Design the body of a drone's left flap. Origin on the hinge's axis; x from the wing's root, y aft, z up.

- It turns from level to 30° down on a 2 mm wire.
- The wing's rear face stands at y −3.4. Level, the flap continues the wing: underside at z −10, top at z 3.5 where the wing ends, trailing edge at y 58.
- End caps fill x 58 to 68 and 442 to 452.
- One fixed hinge lug, 3 mm thick, at x 240. It also sets the flap along the span.
- A control horn, 3 mm thick, at x 330, is bonded in as far aft as y 19.
- Aluminium ribs, 2 mm thick, are bonded into the nose on both sides of the lug and of the horn, back to y 30. They carry the wire, and the horn is bonded between its two.
- Air load at 35 m/s: about 17 N.
- 0 to 40 °C, rain, sun.
- 60 a year, with little money for tools.

Seventeen newtons over 374 mm is light work, so a thin closed skin is enough. I cut one 0.8 mm ABS sheet by laser and bend it hot: along the underside, up a bevelled chin, round the nose and back over the top. Its two edges are cemented over 7 mm at the trailing edge. That makes a stiff tube from a flat blank and a simple bending form. Bare ABS turns brittle in the sun, so the flap is painted.

The nose is round, 2.8 mm about the hinge, so its 0.6 mm gap to the wing stays the same at every angle. The chin has to be bevelled. A square corner below the hinge, at z −10, would swing forward to y −5 at 30° and hit the wing.

The notch for the lug is 4 mm wide, half a millimetre clear on each side, and locates the flap. The horn's notch is 3.2 mm wide and runs back to y 21. Both have rounded corners, so that cracks do not start there.

The model, in FreeCAD:

```python
"""Left flap."""

import math
import FreeCAD as App
import Part
from FreeCAD import Vector

BOND = 0.05

SURFACE_CHORD = 58
SURFACE_DEEP = 10
SURFACE_NOSE = 2.8
SURFACE_BEVEL = 3.2
SURFACE_WALL = 0.8
SURFACE_LAP, SURFACE_BEND = 7, 1.5  # the skin's two edges are cemented over this width; the inner radius of its small bends
SURFACE_CAP = 10
LUG_THICK = 3
NOTCH_END = 5
NOTCH_R = 1.55
HORN_END = 21
NOTCH = 4  # the middle lug sets the surface

ends = (58, 452)
lugs = (240,)
horn = 330
skin = (ends[0] + SURFACE_CAP, ends[1] - SURFACE_CAP)  # x of the skin's ends, between the caps


def surface_bends():
    """The skin's chin, nose and lap: centre, radius of its middle (negative where it bends outward), and the angle of its outward normal before and after."""
    small, floor = SURFACE_BEND + SURFACE_WALL / 2, SURFACE_WALL / 2 - SURFACE_DEEP
    circles = [
        (Vector(skin[0], SURFACE_BEVEL + small / 2, floor + small), small),
        (Vector(skin[0], 0, 0), SURFACE_NOSE - SURFACE_WALL / 2),
        (Vector(skin[0], SURFACE_CHORD - SURFACE_LAP, floor + SURFACE_WALL + BOND + small), -small),
    ]
    tangents = [math.degrees(math.atan2((b - a).z, (b - a).y) + math.acos((r - s) / (b - a).Length))
                for (a, r), (b, s) in zip(circles, circles[1:])]
    normals = [270, *tangents, 90]
    return [(*circle, *turn) for circle, turn in zip(circles, zip(normals, normals[1:]))]


def surface_line(out):
    """The skin's section, so far outside its middle: from the trailing edge along the underside, round the nose and back."""
    def at(centre, r, angle):
        t = math.radians(angle)
        return centre + Vector(0, (r + out) * math.cos(t), (r + out) * math.sin(t))

    arcs = [[at(centre, r, angle) for angle in (a, (a + b) / 2, b)] for centre, r, a, b in surface_bends()]
    first = Vector(skin[0], SURFACE_CHORD, arcs[0][0].z)
    last = Vector(skin[0], SURFACE_CHORD, arcs[-1][2].z)
    edges, start = [], first
    for arc in arcs:
        edges.append(Part.LineSegment(start, arc[0]).toShape())
        edges.append(Part.Arc(*arc).toShape())
        start = arc[2]
    edges.append(Part.LineSegment(start, last).toShape())
    return edges, first, last


def surface_notches():
    """x, width and aft end of the notches for the lugs and the horn."""
    return [*((x, NOTCH, NOTCH_END) for x in lugs), (horn, LUG_THICK + 0.2, HORN_END)]


outer, outer_first, outer_last = surface_line(SURFACE_WALL / 2)
inner, inner_first, inner_last = surface_line(-SURFACE_WALL / 2)
edges = [*outer, *inner,
         Part.LineSegment(outer_first, inner_first).toShape(),
         Part.LineSegment(outer_last, inner_last).toShape()]
section = Part.Face(Part.Wire(Part.sortEdges(edges)[0]))
surface = section.extrude(Vector(skin[1] - skin[0], 0, 0))

for x, wide, end in surface_notches():
    notch = Part.makeBox(wide, 40, 40, Vector(x - wide / 2, end - 40, -20))
    notch = notch.makeFillet(NOTCH_R, [e for e in notch.Edges if e.BoundBox.ZLength > 1])
    surface = surface.cut(notch)

result = surface
Part.show(result)
```
